- Holds a silicon wafer flat by suction through its whole face: at one station while it is sawn, at another while it is spun dry.
- The wafer is 200 mm across and lies on 0.1 mm tape. The blades cut 0.03 mm into that tape, and their depth must hold within 0.02 mm.
- Seat: a recess 196.1 mm across and 6 mm deep, in the middle of a metal holder 208 mm across. The plate's upper face must be level with the holder's rim.
- The recess floor has grooves 4 mm wide, in three rings and a cross, fed by an 8 mm hole at the centre.
- Loads: suction of 0.08 N/mm², a cutting force of 5 N from each of two blades, and 3,000 rpm at the drying station.
- Deionised water and silicon dust, 20 to 25 °C.
- Two in each machine, 300 a year.

Suction has to act everywhere, yet the tape is only 0.1 mm thick and would sag into drilled holes. A porous body supports it all over. I choose alumina, pressed and fired so that its pores stay open: it is stiff and hard, and deionised water doesn't attack it. Its rim and both faces are then ground, because any error in the upper face goes straight into the 0.02 mm of cutting depth.

The disc is 196 mm across, which leaves 0.05 mm all round for adhesive. The wafer reaches 2 mm past it onto the solid rim, where the tape seals. A thickness of 6 mm brings it level.

Ceramic is weak in tension, so I check two cases. Taken as a strip across the 8 mm hole, suction gives 0.08 × 8² / 8 / (6² / 6) = 0.11 MPa. Spinning gives 0.41 × 3,900 × (314 × 0.098)² = 1.5 MPa, even at the density of solid alumina. Both are small.

The part in build123d (millimetres):

```python
"""Porous plate."""

from build123d import *

UP = (0, 0, 1)
RIGHT = (1, 0, 0)
AFT = (0, 1, 0)
POROUS_D = 196
POROUS_T = 6


def pose(at, z=UP, x=None):
    """A place whose z points along z; where that is level, its y points up."""
    if x is None:
        x = Vector(UP).cross(Vector(z)) if abs(z[2]) < 0.9 else RIGHT
    return Location(Plane(origin=at, x_dir=x, z_dir=z))


ALONG = {"X": RIGHT, "Y": AFT, "Z": UP}
STANDING = (Align.CENTER, Align.CENTER, Align.MIN)


def rod(d, span, at=((0, 0),), axis="Z", mode=Mode.ADD):
    """Cylinders along X, Y or Z, at places given in (y, z), (x, z) or (x, y)."""
    low = min(span)
    starts = [{"X": (low, p[0], p[1]), "Y": (p[0], low, p[1]), "Z": (p[0], p[1], low)}[axis] for p in at]
    with Locations(*[pose(start, ALONG[axis]) for start in starts]):
        Cylinder(d / 2, max(span) - low, align=STANDING, mode=mode)


with BuildPart() as plate:
    rod(POROUS_D, (-POROUS_T, 0))

result = plate.part
```
